This piece is the body of a driven robot wheel with its motor inside. Datum: inner face of the inner bearing, on the axle; distances run outward.

- Bearing 6002 (15 × 32 × 9) from 0 to 9; its outer ring turns with the hub. A 24 mm shaft seal sits just inboard of it.
- Motor rotor: a ring 100 mm outside and 88 inside, from 16 to 41, bonded in. The fixed stator in it is 87 mm across, so the gap is 0.5 mm.
- Tyre: 128 mm bore, 42 mm wide, from 1 to 43, bonded on.
- Wheel cap: seats at 44 with six M4 screws on a 57 mm radius, and centres itself with a pilot 100 mm in diameter and 2 mm long. It carries the outer bearing.
- A fixed clamp block ends at −8.
- Load: 180 N on the wheel, more on sills; torque up to 12 N·m.
- 3,000 a year.

The 0.5 mm air gap rules this part: bearing seat and rotor seat must share one axis. Both are bored in one chucking, and the cap's pilot uses the same 100 mm bore.

The rest is a thin cup with lugs and ribs, which would be slow to mill. At 3,000 a year I die-cast it in A380 and machine only the seats and threads.

The barrel is about 4 mm thick and tapers by roughly one degree to leave the die. Its floor is 3.5 mm, with a boss for the bearing. Six ribs reach in from the screw lugs, and the cutter opens only their tips to 100 mm. These lands are 4 mm wide and hold the rotor: 12 N·m at 50 mm is 240 N on 600 mm² of adhesive, or 0.4 MPa.

The lugs are cored from the inner side, so they don't form thick lumps of metal.

CAD program (build123d, mm):

```python
"""Wheel hub. Z is the axle and points outward; the brief's datum, the inner bearing's inner face, lies at z = 167."""

import math
from build123d import *

def oblong(u0, u1, v0, v1, r=0):
    return [(u0, v0, r), (u1, v0, r), (u1, v1, r), (u0, v1, r)]


DRAFT = math.tan(math.radians(1))
TIGHT = 0.012
X, Y, Z = Vector(1, 0, 0), Vector(0, 1, 0), Vector(0, 0, 1)
TYRE_BORE = 128
TYRE_Z = (167, 210)
WHEEL_BEARING = (15, 32, 9)  # 6002
INNER_BEARING = 167
SEAL_D = 24
HUB_Z = 163
HUB_FACE = 211
CAP_BOLTS = 57
MOTOR_D = 100
MOTOR_Z = (183, 208)


def seat(at, way, x=None):
    """A plane at a point, with its normal along way."""
    way = Vector(way).normalized()
    return Plane(Vector(at), x_dir=x or (Y if abs(way.X) > 0.9 else X - way * way.X), z_dir=way)


def up(x, y, z):
    return seat((x, y, z), Z)


def down(x, y, z):
    return seat((x, y, z), -Z)


def ring_of(radius, count, start=0):
    return [(radius * math.cos(a), radius * math.sin(a)) for k in range(count) for a in [math.radians(start + 360 * k / count)]]


def outline(corners, plane=Plane.XY, inset=0):
    """A closed wire through corners (u, v, radius), moved inward by inset."""
    pts = [Vector(c[0], c[1]) for c in corners]
    hand = math.copysign(1, sum(a.cross(b).Z for a, b in zip(pts, pts[1:] + pts[:1])))
    turns = []
    for k, c in enumerate(corners):
        a, b = (pts[k] - pts[k - 1]).normalized(), (pts[(k + 1) % len(pts)] - pts[k]).normalized()
        at = pts[k] + Z.cross(a + b) * (hand * inset / (1 + a.dot(b)))
        r = max(c[2] - inset * hand * math.copysign(1, a.cross(b).Z), 0.5) if len(c) > 2 and c[2] else 0
        half = math.acos(a.dot(b)) / 2
        turns.append((at - a * r * math.tan(half), at + (b - a).normalized() * r * (1 / math.cos(half) - 1), at + b * r * math.tan(half), r))
    edges = []
    for (start, middle, end, r), after in zip(turns, turns[1:] + turns[:1]):
        edges += [Edge.make_three_point_arc(start, middle, end)] if r else []
        edges += [Edge.make_line(end, after[0])] if (after[0] - end).length > 1e-6 else []
    return plane.from_local_coords(Wire(edges))


def ruled(*wires):
    """A solid ruled from wire to wire; its flat sides are true planes."""
    faces = Solid.make_loft(wires, ruled=True).faces()
    return Solid(Shell([Face(f.outer_wire()) if f.geom_type == GeomType.BSPLINE and f.is_planar else f for f in faces]))


def tapered(corners, plane, *steps):
    """A body through steps (height over the plane, inset)."""
    return ruled(*[outline(corners, plane.offset(h), inset) for h, inset in steps])


def rod(plane, d, z0, z1, d1=None):
    """A cylinder or cone along the plane's normal."""
    if d1 is None:
        return Solid.make_cylinder(d / 2, z1 - z0, plane.offset(z0))
    return Solid.make_cone(d / 2, d1 / 2, z1 - z0, plane.offset(z0))


def boss(plane, d, length):
    """A drafted post whose tip lies on the plane and whose root lies along its normal."""
    return rod(plane, d, 0, length, d + 1.4 * DRAFT * length)


def put(*bodies):
    add(list(bodies))


def cut(*bodies):
    add(list(bodies), mode=Mode.SUBTRACT)


def turned(profile):
    """Revolves a profile of (radius, z) about Z."""
    with BuildPart() as part:
        with BuildSketch(Plane.XZ):
            Polygon(*profile, align=None)
        revolve(axis=Axis.Z)
    return part.part


def hub_room(inset):
    """The inside of the hub as cast, less its lugs and bearing boss."""
    return rod(Plane.XY, TYRE_BORE - 8.6 + inset, TYRE_Z[0] + 3.5, HUB_FACE + 5, TYRE_BORE - 7 + inset)


def lug_cores():
    """Hollow out the hub's lugs from its inner side."""
    return [rod(up(x, y, TYRE_Z[0]), 6.6, -1, 27, 4.4) for x, y in ring_of(CAP_BOLTS, 6)]


stock = 0

seat_r, r = (WHEEL_BEARING[1] - TIGHT) / 2 - stock, TYRE_BORE / 2
with BuildPart() as part:
    add(turned([(10, HUB_Z), (19.5, HUB_Z), (20, TYRE_Z[0]), (r - 1.4, TYRE_Z[0]), (r - 0.4, TYRE_Z[0] + 1), (r + 0.4, HUB_FACE), (10, HUB_FACE)]))
    cut(hub_room(0))
    put(rod(Plane.XY, 41, TYRE_Z[0] + 3, INNER_BEARING + WHEEL_BEARING[2], 40))
    put(*[boss(down(x, y, HUB_FACE), 9.4, HUB_FACE - TYRE_Z[0] - 3) for x, y in ring_of(CAP_BOLTS, 6)])
    put(*[tapered(oblong(MOTOR_D / 2 - 1, CAP_BOLTS, -2, 2), Plane.XY.rotated((0, 0, a)), (TYRE_Z[0] + 3, -0.4), (HUB_FACE, 0.1)) for a in range(0, 360, 60)])
    put(*[tapered(oblong(CAP_BOLTS, r - 2, -4.7, 4.7), Plane.XY.rotated((0, 0, a)), (TYRE_Z[0] + 3, -0.2), (HUB_FACE, 0.3)) for a in range(0, 360, 60)])
    cut(rod(Plane.XY, 2 * seat_r, INNER_BEARING + stock, HUB_FACE, 2 * seat_r + 1.4 * stock if stock else None), rod(Plane.XY, SEAL_D - 2 * stock, HUB_Z, HUB_FACE, SEAL_D - 8 * stock if stock else None))
    if not stock:
        cut(rod(Plane.XY, MOTOR_D, MOTOR_Z[0], HUB_FACE))
    cut(*lug_cores(), *[rod(down(x, y, HUB_FACE), *((3.2, 0, 13, 2.5) if stock else (4, 0, 14))) for x, y in ring_of(CAP_BOLTS, 6)])

result = part.part
```
